Car cameras are calibrated on a pattern of white marks on black. You have a flat white panel, 1,930 × 1,430 mm, and need to turn it into that pattern.

From the panel's middle, x to the side and z up, the camera software expects:

- 30 round dots of 130 mm diameter, in six columns at 320 mm pitch centred on x 0, and five rows at 160 mm pitch from z −160 to z 480;
- two upright bars, 115 mm wide, centred at x ±640 and at least 1,400 mm tall.

Edges must be sharp, and the marks must keep their places for years under workshop light and cleaning. The panel is moved and stopped often, so add as little mass as you can. The laser takes sheets of 2 × 4 m. 12 a year.

The marks' places are what the camera measures, so I cut them rather than paint them. A black sheet with openings goes over the white panel, and the panel shows through. One laser program then sets all 30 dots and both bars in one clamping, and cleaning can't wear a mark's edge away.

The sheet is 5052 aluminium, 1 mm thick, which keeps the step at each edge small and the mass down: about 5.5 kg after cutting. It covers the whole panel, so the panel's edges locate it while it is bonded.

The bars are 1,410 mm tall, which leaves 10 mm of sheet above and below to hold the mask in one piece. The narrowest strips elsewhere are 30 mm between dots. They are slender until bonded, so the mask has to be carried flat.

CAD program (CadQuery, mm):

```python
"""Board mask. The dots and bars are the marks that the car's camera is read by.

It is drawn lying flat: y here is the brief's z, up the panel, and z here is the sheet's thickness.
"""

import cadquery as cq


def grid(xs, ys):
    return [(x, y) for x in xs for y in ys]


def both(half):
    return (-half, half)


def row(count, pitch, middle=0):
    return [middle + (k - (count - 1) / 2) * pitch for k in range(count)]


BOARD_W = 1930
BOARD_H = 1430
FACE_T = 1
DOT_D, DOT_XS, DOT_ZS, BAR_X, BAR_W = 130, row(6, 320), row(5, 160, 160), 640, 115

bars = (
    cq.Workplane("XY")
    .pushPoints(grid(both(BAR_X), [0]))
    .rect(BAR_W, BOARD_H - 2 * 10)
    .extrude(FACE_T)
    .edges("|Z")
    .fillet(2)
)

mask = (
    cq.Workplane("XY")
    .rect(BOARD_W, BOARD_H)
    .extrude(FACE_T)
    .edges("|Z")
    .fillet(3)
    .faces(">Z")
    .workplane(origin=(0, 0, 0))
    .pushPoints(grid(DOT_XS, DOT_ZS))
    .hole(DOT_D)
    .cut(bars)
)

result = mask
```
